This shelf carries a drone's 0.6 kg camera from below. The worst load is a 3 g landing: 18 N down, shared by four M3 screws driven up from underneath.

All positions in mm, x aft from the nose, y right of the centreline:

- Side frames: inner faces at y ±52, 3 thick, each with slots 20.3 long and 3.3 high centred at x 430 and 524.
- Bulkheads: faces at x 398 and 556.
- Camera screws: x 435 and 495, y ±30. Their nuts have barrels 4.2 across.
- Camera socket, hung below: body 8 (x) by 18 (y) at x 528, y -22, with two M3 screws 28 apart along y.
- Cables rising through the shelf: a row at x 415 out to y ±34, and two of 6.5 diameter at x 429, y ±8.

Keep it light. It never has to come out again, and the bay is dry. 400 a year.

The shelf is a flat plate with many openings and a small load, so I cut it by laser from 3 mm birch plywood. It glues well to the frames, and the laser cuts tabs, windows and holes in one pass.

The plate is 157.4 x 104 mm, 0.3 mm short of each bulkhead. Four tabs, 20 mm long, fill the frames' slots and carry the load into them.

The front window is 80 mm wide for the cable row. A 32 mm square widens it aft to x 436, round the two thick cables. Two more windows save weight. The camera's nuts sit in 4.5 mm holes in the plywood between them.

The strip that carries the front nuts is narrowest behind the thick cables, at 7 mm. If it alone carries the front pair of screws, it sees 4.5 N x 22 mm = 99 N mm, or about 9 MPa, which birch plywood bears easily.

The part in build123d (millimetres):

```python
"""Payload deck. The payload's bracket is screwed up into its four tee nuts, through the belly hatch; the payload's socket hangs behind them. The harness rises through its front window."""

from build123d import *

LEFT, RIGHT = SIDES = (-1, 1)
CUT_PLAY = 0.3  # in printed and laser-cut holes
M3_CLEAR = 3.4
PLY = 3
FRAME_HALF = 52
TAB = 20
BULKHEAD_X = (395, 556, 706)
PAYLOAD_TABS = (430, 524)
PAYLOAD_X, PAYLOAD_HOLES, TEE_NUT_D = 465, (60, 60), 4.2
PAYLOAD_SOCKET_AT, PAYLOAD_SOCKET, PAYLOAD_PITCH = (528, -22), (18, 8), 28


def corners(pitch):
    return [(i * pitch[0] / 2, j * pitch[1] / 2) for i in SIDES for j in SIDES]


def shelf(x0, x1, tabs, windows, screws=(), nuts=(), slots=()):
    """A plywood shelf between the side frames; windows and slots are (x, y, length, width)."""
    with BuildPart() as plate:
        with BuildSketch():
            with Locations(((x0 + x1) / 2, 0)):
                Rectangle(x1 - x0 - 2 * CUT_PLAY, 2 * FRAME_HALF)
            with Locations(*[(x, 0) for x in tabs]):
                Rectangle(TAB, 2 * (FRAME_HALF + PLY))
            for x, y, length, width in windows:
                with Locations((x, y)):
                    RectangleRounded(length, width, 5, mode=Mode.SUBTRACT)
            for point, d in [*((point, M3_CLEAR) for point in screws), *((point, TEE_NUT_D + CUT_PLAY) for point in nuts)]:
                with Locations(point):
                    Circle(d / 2, mode=Mode.SUBTRACT)
            for x, y, length, width in slots:
                with Locations((x, y)):
                    Rectangle(length + CUT_PLAY, width + CUT_PLAY, mode=Mode.SUBTRACT)
        extrude(amount=PLY)
    return plate.part


x, y = PAYLOAD_SOCKET_AT
windows = [(415, 0, 22, 80), (420, 0, 32, 32), (PAYLOAD_X, 0, 44, 80), (x - 2, -y, 40, 40)]

result = shelf(BULKHEAD_X[0] + PLY, BULKHEAD_X[1], PAYLOAD_TABS, windows, [(x, y + k * PAYLOAD_PITCH / 2) for k in SIDES],
             nuts=[(PAYLOAD_X + u, v) for u, v in corners(PAYLOAD_HOLES)], slots=[(x, y, *PAYLOAD_SOCKET[::-1])])
```
